We need the plate that carries the tilt gearbox of a welding positioner. It stands on a base plate whose top is 152 mm below the tilt axis, our datum. The base is 23 mm thick and has a 168.6 mm wide slot under the upright. It brings up M10 screws at 148 and 176 mm each side, and 10 mm dowels at 122 mm.

The gearbox seats on the outer face: pilot 270 mm, flange 325 mm, twelve M12 threads on 300 mm, the lowest two 15° either side of straight down. From that seat to the swinging cradle there are 27 mm, and 41 mm within 180 mm of the axis.

Two 25 mm braces stand behind, 190 mm each side, with M10 threads level with the axis and 58 mm below. Stop plates take M8 at 186 mm out, 88 and 110 mm below. A hood of 208 mm inner radius, centred 10 mm below the axis, takes M5 at its sides, 19 and 133 mm below.

Torque 4.9 kN m, weight 6 kN; 120 a year.

The gearbox needs a stiff, square seat in little depth. I laser-cut 25 mm S235 and face it to 23 mm, which leaves 4 mm to the cradle.

The lowest gearbox screws lie 145 mm below the axis, only 7 mm above the foot. A 13.5 mm hole there would leave less than half a millimetre of steel. So a 168 mm wide tongue dips 21 mm into the base's slot and puts 28 mm below the hole centres. Shallow reliefs beside the tongue let the cutter run out when the foot is milled.

Bore, gearbox face and foot are milled in one set-up, so the axis comes out square and at the right height. Twelve screws share the torque at 4.9 / (12 × 0.15) = 2.7 kN each. The brace screws are sunk 11 mm into the inner face, so their heads stay out of the cradle's way. The gearbox screws lie nearer the axis, so their 12 mm heads can stand on the inner face: 41 − 23 − 12 leaves 6 mm to the cradle. The round top follows the hood.

The part in OpenSCAD (millimetres):

```openscad
// Head upright. The origin lies on the inner face at the centre of the round top, 10 below the tilt axis; y points up, and z outward to the gearbox.
// The heights among the constants are measured from the floor, but those in BRACE_BACK from the plate's foot.

$fn = 96;
FINE = 360;  // facets of the large radii
eps = 0.01;

PITCH = [[3, 0.5], [4, 0.7], [5, 0.8], [6, 1], [8, 1.25], [10, 1.5], [12, 1.75], [16, 2]];
TAP_DRILL = [[3, 2.5], [4, 3.3], [5, 4.2], [6, 5], [8, 6.8], [10, 8.5], [12, 10.2], [16, 14]];
CLEAR = [[3, 3.4], [4, 4.5], [5, 5.5], [6, 6.6], [8, 9], [10, 11], [12, 13.5], [16, 17.5]];
SINK = [[3, 6.5], [4, 8], [5, 10], [6, 11], [8, 15], [10, 18], [12, 20], [16, 26]];
LEAD_IN = 0.5;  // chamfer on turned edges and seats
SKIM = 2;  // a seat on raw plate is milled so deep

function polar(d, angles) = [for (a = angles) [d / 2 * cos(a), d / 2 * sin(a)]];
function ring(count, d, start = 0) = polar(d, [for (k = [0 : count - 1]) start + 360 * k / count]);
function grid(xs, ys) = [for (x = xs, y = ys) [x, y]];
function both(v, about = 0) = [about - v, about + v];

// Places on a face that looks up the frame's z.
module top(spots, z) {
    for (p = spots) translate([p[0], p[1], z]) children();
}

// Places on a face that looks down the frame's z.
module under(spots, z) {
    for (p = spots) translate([p[0], p[1], z]) rotate([180, 0, 0]) children();
}

module drill(d, depth) {
    translate([0, 0, -depth]) cylinder(d = d, h = depth + eps);
}

// A thread; a blind one is drilled three pitches deeper.
module tap(m, depth, blind = true) {
    drill(m, depth);
    if (blind) drill(lookup(m, TAP_DRILL), depth + 3 * lookup(m, PITCH));
}

module counterbore(m, sunk, depth) {
    drill(lookup(m, SINK), sunk);
    drill(lookup(m, CLEAR), depth);
}

// A pilot bore with its lead-in.
module seat(d, depth) {
    drill(d, depth, $fn = FINE);
    translate([0, 0, -1 - LEAD_IN])
        cylinder(r1 = d / 2 - 1, r2 = d / 2 + LEAD_IN + eps, h = 1 + LEAD_IN + eps, $fn = FINE);
}

module panel(x, y) {
    translate([x[0], y[0]]) square([x[1] - x[0], y[1] - y[0]]);
}

BASE_Z = 90;
BEAM_H = 120;
BASE_TOP = BASE_Z + BEAM_H;
COLUMN_H = 190;
FLANGE_T = 20;
COLUMN_Z = BASE_TOP + FLANGE_T;
SHIM_T = 5;
FLANGE_Z = COLUMN_Z + COLUMN_H + FLANGE_T;
STAND_Z = FLANGE_Z + SHIM_T;
TILT_Z = 620;
STAND_T = 25;
UPRIGHT_T = STAND_T - SKIM;  // each is faced on one side
SOLE_T = UPRIGHT_T;
BRACE_Y = 190;
BRACE_BACK = [94, 152];
UPRIGHT_SCREWS = concat(both(148), both(176));  // along the upright's foot
UPRIGHT_DOWELS = both(122);
HOOD_R = 210;
HOOD_T = 2;
HOOD_Z = STAND_Z + SOLE_T;
CROWN_Z = 610;
HOOD_SIDE_SCREWS = [487, 601];
TENON = 84;  // half width of the head upright's tongue
TENON_RELIEF = [16, 4];  // the cutter's run-out beside it
TENON_RELIEF_R = 2;
TILT_STOP_SCREWS = grid([186], [510, 532]);
TILT_PILOT = 270;
TILT_BOLTS = ring(12, 300, 15);

// A round-topped outline about the crown's centre, down to the height foot.
module arch(r, foot) {
    intersection() {
        union() {
            circle(r, $fn = FINE);
            panel(both(r), [-2 * r, 0]);
        }
        panel(both(r + 1), [foot - CROWN_Z, r + 1]);
    }
}

AXIS_IN_ARCH = [0, TILT_Z - CROWN_Z, 0];
UPRIGHT_R = HOOD_R - HOOD_T - 0.05;
UPRIGHT_FOOT = HOOD_Z - CROWN_Z;
BRACE_SCREWS = grid(both(BRACE_Y), [for (z = BRACE_BACK) UPRIGHT_FOOT + z]);
TILT_STOP_TAPS = [for (side = [-1, 1], s = TILT_STOP_SCREWS) [side * s[0], s[1] - CROWN_Z]];

module side_holes(r) {
    for (side = [-1, 1], z = HOOD_SIDE_SCREWS)
        translate([side * r, z - CROWN_Z, UPRIGHT_T / 2]) rotate([0, side * 90, 0]) children();
}

// What holds an upright to its base and braces, and the hood to it.
module upright_holes() {
    translate([0, UPRIGHT_FOOT, UPRIGHT_T / 2]) rotate([90, 0, 0]) {
        top(grid(UPRIGHT_SCREWS, [0]), 0) tap(10, 21);
        top(grid(UPRIGHT_DOWELS, [0]), 0) drill(10, 17);
    }
    under(BRACE_SCREWS, 0) counterbore(10, 11, UPRIGHT_T + eps);
    side_holes(UPRIGHT_R) tap(5, 12);
}

module head_outline() {
    difference() {
        arch(UPRIGHT_R, HOOD_Z);
        offset(r = TENON_RELIEF_R) offset(delta = -TENON_RELIEF_R)
            panel(both(TENON + TENON_RELIEF[0]), both(TENON_RELIEF[1], UPRIGHT_FOOT));
    }
    panel(both(TENON), [STAND_Z + 2 - CROWN_Z, 0]);
}

difference() {
    linear_extrude(UPRIGHT_T) head_outline();
    translate(AXIS_IN_ARCH) {
        translate([0, 0, UPRIGHT_T]) seat(TILT_PILOT, UPRIGHT_T + eps);
        top(TILT_BOLTS, UPRIGHT_T) drill(lookup(12, CLEAR), UPRIGHT_T + eps);
    }
    under(TILT_STOP_TAPS, 0) tap(8, UPRIGHT_T + eps, blind = false);
    upright_holes();
}
```
